- Closes a screw groove round a robot's forearm, so that mist and plant sap stay out (IP54).
- Datum: the groove's wrist-side face, which reaches from 73 to 75 mm diameter.
- The opposite face is 5.8 mm away and reaches out to 75.8 mm diameter. Beyond it the arm tube is 76.2 mm across.
- From the datum a ledge of 73 mm diameter runs for 0.8 mm. The remaining 5 mm is open, down to 57 mm diameter, and holds screw heads.
- Both faces belong to the same rigid piece: no motion, no pressure.
- Must come off by hand for a spanner, and survive being refitted.
- One per robot, 150 a year.

Nothing moves here, so one moulded nitrile band does the work without a sliding ring under it.

It has to bridge 5 mm of open groove with support only on a 0.8 mm ledge. The section is therefore 2 mm thick, so that a finger or a cable doesn't push it in.

The bore is 72.2 mm for the 73 mm ledge, a stretch of 1.1% that holds it in place. It is 6.1 mm wide in a 5.8 mm groove, and that 0.3 mm of squeeze seals both side faces.

The outside is moulded at 76.2 mm, like the tube, and stands about 0.4 mm proud once stretched. Compression moulding gives an endless ring with no joint to open when it is pulled off and refitted.

The model, in build123d:

```python
"""Forearm gasket."""

from types import SimpleNamespace
from build123d import *

LARGE = SimpleNamespace(
    name="Large", dia=116, port_dia=115, port=68.5, out=67.35, blend=9, rim=(60, 27), room=108,
    lid=((58.9, 60, 27), (58.85, 62.3, 30), (58.2, 62.3, 30), (56.2, 64.7, 46), (54.9, 66.3, 57), (42, 67.1, 58)),
    screw=4, clear=4.5, port_pcd=102, port_holes=tuple(range(0, 360, 30)), port_screws=(0, 30, 60, 120, 150, 180, 210, 240, 300, 330), port_screw=12, port_thread=9.7,
    spigot=90, spigot_play=0.09, align=225, keyhole=9, twist=11, plate=3.05, washer=8, bright=2.35, step=112, collar=91, slide_wall=1,
    gear=110, gear_pcd=102, gear_screws=12, gear_seat=-32, gear_face=-65, brim=3, ring=21, race=92, spline=85, spline_len=10, spline_pcd=77, spline_screws=16, flex=62.6, gear_thread=8, gear_sink=5, counterbore=8,
    stator=85, stack=13, overhang=5.5, air=63, rotor=51, stack_rim=2.2, winding_room=82.6, sleeve=94, bulkhead=-18, moat=True,
    bearing=(25, 37, 7), lip=33, floor=10, rear_wall=9, cam=30, seal=(32, 42, 4), seal_plate=94, shaft_bore=20, groove=(23.9, 1.3), clip=1.2, brake_face=35, wave=32, support=35,
    tube=17.462, tube_bore=14.288, post_circle=48, post_boss=(49.5, 13), posts=(45, 135, 225, 315), screw_rise=(5, 0, 0, 5), pin_circle=36, pin_angle=90, lead_circle=38.2, lead_angle=270, lead_sleeve=(4.6, 6),
    collar_fit=0.04, preload=40, friction=180, star_root=22, disc=50, lines=2500, track=30, board=105, board_flat=42, phase_wire=2,
    sockets={"port power": (36, 7, 90), "port bus": (36, -7, 90), "tube power": (14, 21, 0), "tube bus": (24, 10, 90), "motor": (-42, 0, 90)},
    rated=98, peak=150)  # rated: 1.4 N m x 101 x 0.7; the gear bears 108 on average
SMALL = SimpleNamespace(
    name="Small", dia=76, port_dia=75, port=48, out=46.65, blend=6.5, rim=(43.5, 10), room=68,
    lid=((38.8, 43.5, 10), (38.75, 46, 13), (38.1, 46, 13), (35, 53.2, 44), (34, 55.5, 54), (24, 56.6, 54.4)),
    screw=3, clear=3.4, port_pcd=65, port_holes=(18, 54, 126, 162, 198, 234, 306, 342), port_screws=(18, 54, 126, 162, 198, 234, 306, 342), port_screw=10, port_thread=7.8,
    spigot=56, spigot_play=0.05, align=270, keyhole=6.8, twist=14, plate=2.65, washer=6, bright=1.85, step=73, collar=57, slide_wall=0.8,
    gear=70, gear_pcd=64, gear_screws=8, gear_seat=-21.5, gear_face=-44.5, brim=2.5, ring=14, race=57, spline=50, spline_len=6, spline_pcd=44, spline_screws=8, flex=35, gear_thread=6.5, gear_sink=2, counterbore=6,
    stator=50, stack=8, overhang=4, air=35, rotor=26, stack_rim=1.6, winding_room=48.4, sleeve=58, bulkhead=-11, moat=False,
    bearing=(15, 24, 5), lip=21.5, floor=8, rear_wall=6.5, cam=17, seal=(19, 27, 4), seal_plate=58, shaft_bore=11, groove=(14.3, 1.1), clip=1, brake_face=22, wave=20, support=21,
    tube=9.525, tube_bore=6.35, post_circle=27, post_boss=(27, 9), posts=(60, 180, 300), screw_rise=(0, 0, 0), pin_circle=22, pin_angle=120, lead_circle=22.7, lead_angle=155, lead_sleeve=(3.3, 4.5),
    collar_fit=0.025, preload=50, friction=45, star_root=13, disc=34, lines=1600, track=20, board=64, board_flat=24, phase_wire=1.4,
    sockets={"port power": (19.5, 6, 90), "port bus": (19.5, -5.5, 90), "tube power": (3, 20, 0), "tube bus": (13, 15, 0), "motor": (-13.75, -23.82, 150)},
    rated=11, peak=28)  # rated: what the gear bears on average; the motor gives 17
POST = 20
BOARD_T = 1.6
MOUTH_STEP = 1
PRELOAD_ROOM = 1
RING_BITE = 0.3
GASKET_STRETCH = 0.8
SPANNER_SLIT = 5  # from a keyhole plate to the housing, for a spanner 4 thick
STAR_Z = 6.5
STAR_T = 1.52
FRICTION_LEN = 3.8
SUPPORT_T = 1
for s in (LARGE, SMALL):
    s.end = s.out - s.plate - SPANNER_SLIT
    s.rear_bearing = s.floor - s.rear_wall
    s.stack_top = s.rear_bearing - 1 - s.overhang
    s.stack_z = s.stack_top - s.stack
    s.front_bearing = s.gear_face - s.bearing[2]
    s.flange_floor = s.front_bearing - PRELOAD_ROOM
    s.hub_end = s.flange_floor - 5
    s.board_z = s.floor + POST
    s.board_top = s.board_z + BOARD_T
    s.lid_boss = s.board_top + POST
    s.star_top = s.floor + STAR_Z + STAR_T
    s.clip_z = s.star_top + FRICTION_LEN + SUPPORT_T
    s.gear_head = s.gear_seat - s.brim - s.ring + s.gear_sink
    s.ring_gap = s.out - s.bright - s.end + MOUTH_STEP
    s.ring_width = s.ring_gap - 0.2
    s.lead_notch = s.lead_sleeve[1] + 0.6
    s.optical_head, s.magnetic_head = s.disc / 2 - 3, s.track / 2 - 1
    s.counterbore_depth = s.screw + 0.2
    s.bearing_seat = s.bearing[1] - 0.01  # M7
FORE_TUBE = 76.2


def corners(profile):
    """(radius, z) of a turned profile that is given as (diameter, z) or (diameter, z, chamfer)."""
    points, out = [Vector(p[0] / 2, p[1]) for p in profile], []
    for k, (here, given) in enumerate(zip(points, profile)):
        ends = [here + (points[(k + way) % len(points)] - here).normalized() * given[2] for way in (-1, 1)] if len(given) > 2 else [here]
        out += [(e.X, e.Y) for e in ends]
    return out


def half_section(profile):
    return Face(Wire.make_polygon([(r, 0, z) for r, z in corners(profile)]))


def ring_profile(bore, outside, low, high, edge=0.0):
    return [(d, z, edge) if edge else (d, z) for d, z in ((bore, low), (outside, low), (outside, high), (bore, high))]


FORE_GROOVE = (SMALL.plate, SMALL.plate + SPANNER_SLIT)  # the screws' heads lie in it, under the gasket


def forearm_gasket_profile():
    return ring_profile(SMALL.step - GASKET_STRETCH, FORE_TUBE, 0, FORE_GROOVE[1] - SMALL.bright + RING_BITE)


profile = forearm_gasket_profile()

with BuildPart() as piece:
    revolve(half_section(profile), Axis.Z)

result = piece.part
```
